Rear cover of a viscometer head, over motor and electronics. Distances in mm from the spindle's axis and the underside; left is seen from the front.
- Front shell: joint plane 49 forward at the underside, leaning back 11°. Half width 51 at height 0, 55 at 87, 54 at 142, 46.5 at 163.5; top 170. Its lip is 1 thick, 2.5 long, 1.5 in. Its screw bosses end 28 forward, 147 up, ±34, for 2.9 × 13 screws from behind.
- Base plate fills the floor: top 9 up, rear edge 51.5 back and 71.6 wide, widening forward 0.6° a side.
- Motor plate: rear edge 55.5 back, M3 threads ±26, 72 up.
- Rear access: 12 mm arm, 14 up; supply 11 × 12.5, 30 left, 122.4 up; probe 7 × 7, 119.6 up; serial 34 × 17, 23 right, 122.9 up.
- Snap-in switch: 19.8 × 12.9, 10 right, 146 up, panel 2 to 3.
- Motor: 4.8 W, 75 to 109 up.
- 1,500 a year.

Everything the user plugs in comes out at the rear, so I make the cover a deep box with one flat rear face and open at the joint. It is moulded in ABS and drawn along its depth, with 1.5° of draft on the sides. All the rear openings lie along that pull and need no moving cores.

The wall is 2.5 mm, within the 2 to 3 mm that the switch snaps into. The floor opening follows the base plate with a 0.3 mm gap. It widens towards the joint and runs out there, so it also draws straight off.

The front shell's bosses lie far from the rear face. Two tapered wells, 83.5 mm deep, reach them, so a short 13 mm screw can be driven from behind. They are 8 mm wide at the bottom and open by 1° a side. The motor plate's edge backs the rear wall at its two screws.

At the joint a rebate leaves a 1.25 mm skin over the front shell's lip. Nine slots of 24 × 2.5 mm behind the motor give about 530 mm² for its heat to leave.

CAD program (CadQuery, mm):

```python
"""Back shell."""

from math import cos, radians, sin, tan
import cadquery as cq

RIGHT = (1, 0, 0)
AFT = cq.Vector(0, 1, 0)
CLEAR = {2: 2.4, 2.5: 2.9, 3: 3.4, 4: 4.5, 6: 6.6}
WALL = 2.5
BACK_Y = 58
BACK_DRAFT = 1.5
OUTLINE = [(51, 0), (55, 87), (54, 142), (46.5, 163.5), (0, 170)]  # half width and height at the seam
SEAM_Y, SEAM_LEAN, SEAM_GAP, LIP = -49, 11, 0.4, 2.5
WELLS, WELL_Y, WELL_D = [(-34, 147), (34, 147)], -28, 8
BOARD_T = 1.6
PLATE_T, PLATE_Z, PLATE_W, PLATE_Y = 6, 3, 74, (-64, 51.5)
PLATE_TAPER, PLATE_GAP = 0.6, 0.3  # the plate follows the draft of the back shell's opening, and closes it
PILLAR_L = 60
POST_L = 40
BACK_SCREWS = (-26, 26)
MOTOR_L = 34
ARM_D = 12
ARM_FLAT = 1
PLATE_TOP = PLATE_Z + PLATE_T
ARM_Z, DECK_Z = PLATE_TOP + ARM_D / 2 - ARM_FLAT, PLATE_TOP + PILLAR_L
DECK_TOP, DECK_MID = DECK_Z + PLATE_T, DECK_Z + PLATE_T / 2
MAIN_BOARD_Z = DECK_TOP + POST_L
SOCKETS = {"supply": (-30, 11, 12.5, 5.8), "probe": (0, 7, 7, 3), "serial": (23, 34, 17, 6.3)}  # x, opening, height over the board
ROCKER_AT, ROCKER_HOLE = (10, BACK_Y, 146), (19.8, 12.9)  # the cut-out of a 21 x 15 rocker in a panel 2 to 3 thick


def slope(angle):
    return tan(radians(angle))


def leaning(y, z, angle):
    """A plane that faces the user and leans back."""
    return cq.Plane((0, y, z), RIGHT, (0, -cos(radians(angle)), sin(radians(angle))))


def hull(inset, start, end, draft):
    """The housing's outline, drawn with draft between two distances behind the seam."""
    chin, waist, shoulder, eave, crown = [(x, z / cos(radians(SEAM_LEAN))) for x, z in OUTLINE]
    left = lambda p: (-p[0], p[1])
    corner = max(3 - inset, 1)
    sections = []
    for y in (start, end):
        section = (
            cq.Workplane("XY")
            .moveTo(*chin)
            .threePointArc(waist, shoulder)
            .lineTo(*eave)
            .threePointArc(crown, left(eave))
            .lineTo(*left(shoulder))
            .threePointArc(left(waist), left(chin))
            .close()
            .offset2D(-inset - y * slope(draft) - corner, "intersection")
            .offset2D(corner, "arc")  # rounds the corners
            .val()
        )
        sections.append(section.moved(leaning(SEAM_Y + y, 0, SEAM_LEAN).location))
    return cq.Workplane(obj=cq.Solid.makeLoft(sections, True))


def back_body(inset, past=0):
    behind = cq.Workplane("XZ", origin=(0, BACK_Y - inset, 0)).rect(400, 400).extrude(-200)
    return (
        hull(inset, SEAM_GAP - past, 115, BACK_DRAFT)
        .cut(behind)
        .faces(">Y")
        .edges()
        .fillet(max(2.5 - inset, 0.5))
    )


def well(x, z, grow):
    """The hollow that a screw is driven down, or with grow the tube round it."""
    r, depth = WELL_D / 2 + 0.8 * grow, BACK_Y - WELL_Y - WALL
    return cq.Solid.makeCone(
        r, r + depth * slope(1), depth + 0.5 * grow, cq.Vector(x, WELL_Y + WALL - grow, z), AFT
    )


shell = (
    back_body(0)
    .cut(back_body(WALL, 1))
    .cut(hull(WALL / 2, -1, LIP + 0.5, BACK_DRAFT))
)
for x, z in WELLS:
    shell = (
        shell.union(cq.Workplane(obj=well(x, z, WALL)))
        .cut(cq.Workplane(obj=well(x, z, 0)))
        .cut(cq.Workplane(obj=cq.Solid.makeCylinder(3.2 / 2, WALL, cq.Vector(x, WELL_Y, z), AFT)))
    )

plate_outline = (
    cq.Sketch()
    .trapezoid(PLATE_W + 2 * PLATE_GAP, PLATE_Y[1] - PLATE_Y[0] + 2 * PLATE_GAP, 90 - PLATE_TAPER)
    .vertices()
    .fillet(2 + PLATE_GAP)
)
shell = shell.cut(
    cq.Workplane("XY", origin=(0, sum(PLATE_Y) / 2, 0)).placeSketch(plate_outline).extrude(PLATE_TOP)
)

shell = shell.cut(
    cq.Workplane("XZ", origin=(0, BACK_Y, 0))
    .moveTo(0, ARM_Z)
    .circle(ARM_D / 2 + 0.5)
    .pushPoints([(x, DECK_MID) for x in BACK_SCREWS])
    .circle(CLEAR[3] / 2)
    .moveTo(ROCKER_AT[0], ROCKER_AT[2])
    .rect(*ROCKER_HOLE)
    .pushPoints([(6 * i, DECK_TOP + MOTOR_L / 2) for i in range(-4, 5)])
    .slot2D(24, 2.5, 90)
    .extrude(WALL)
)
for x, w, h, above in SOCKETS.values():
    shell = shell.cut(
        cq.Workplane("XZ", origin=(x, BACK_Y, MAIN_BOARD_Z + BOARD_T + above))
        .rect(w, h)
        .extrude(WALL)
        .edges("|Y")
        .fillet(1)
    )

result = shell
```
